Each end of a two-cell battery pack needs a holder inside a tube of 39.8 mm bore. The pack is 68 mm long and has a round-ended section of 37.2 x 19.2 mm. A foam pad, 2.7 mm thick when fitted, lies against its end. A metal tray runs below and a circuit board above, with 22 mm between them; both have screw holes 19 mm apart, 5.4 mm beyond the pack's end, for 2.2 mm tapping screws that reach in up to 4.9 mm. The battery's leads leave 6 mm to one side of the axis, with a plug of 5.5 x 3.5 mm. The 102 g pack gets knocked as the tool crosses welds. One shape should serve both ends, 40 pieces a year.

Forty pieces a year do not pay for a mould, and the shape is a thin cup with a thick floor, so it is printed in PA12 powder with its open end up.

The outside is a 39.4 mm round, which leaves 0.2 mm a side in the tube, cut to flats 22 mm apart that carry tray and board. The pocket has 0.25 mm of play round the pack and is 11.5 mm deep. The walls round it are only about 1 mm; the tube and the flats' neighbours back them up.

The floor is 5.4 mm thick because the screws go into it. Pilot holes of 1.7 mm, 6 mm deep, enter from both flats at mid-thickness. Two 7.5 mm holes, one on each side of the axis, pass the battery's plug whichever way the cradle is turned.

The model, in OpenSCAD:

```openscad
// Battery cradle. A cup for one end of the battery; its floor is x = 0.

$fn = 96;
eps = 0.01;

pilot_hole = 1.7;  // for 2.2 tapping screws in PA12
pilot_depth = 6;
pack = [68, 37.2, 19.2];  // two 18650 cells side by side
pack_play = 0.25;
cradle_d = 39.4;
cradle_flats = 22;
cradle_wall = 5.4;
cradle_skirt = 11.5;
cradle_screws = 19;
pack_lead_y = 6;  // the battery's plug passes the holes
pack_lead_hole = 7.5;

// Extrudes a (y, z) profile from x = from to x = to.
module along_x(from, to) {
    translate([from, 0, 0])
        rotate([90, 0, 90])
            linear_extrude(to - from)
                children();
}

module slot(length, width) {
    hull()
        for (side = [-1, 1])
            translate([side * (length - width) / 2, 0])
                circle(d = width);
}

difference() {
    along_x(-cradle_skirt, cradle_wall)
        intersection() {
            circle(d = cradle_d);
            square([cradle_d + 2, cradle_flats], center = true);
        }

    along_x(-cradle_skirt - eps, 0)
        slot(pack[1] + 2 * pack_play, pack[2] + 2 * pack_play);

    along_x(-eps, cradle_wall + eps)
        for (y = [-pack_lead_y, pack_lead_y])
            translate([y, 0])
                circle(d = pack_lead_hole);

    for (turn = [0, 180], side = [-1, 1])
        rotate([turn, 0, 0])
            translate([cradle_wall / 2, side * cradle_screws / 2, cradle_flats / 2 - pilot_depth])
                cylinder(d = pilot_hole, h = pilot_depth + eps);
}
```
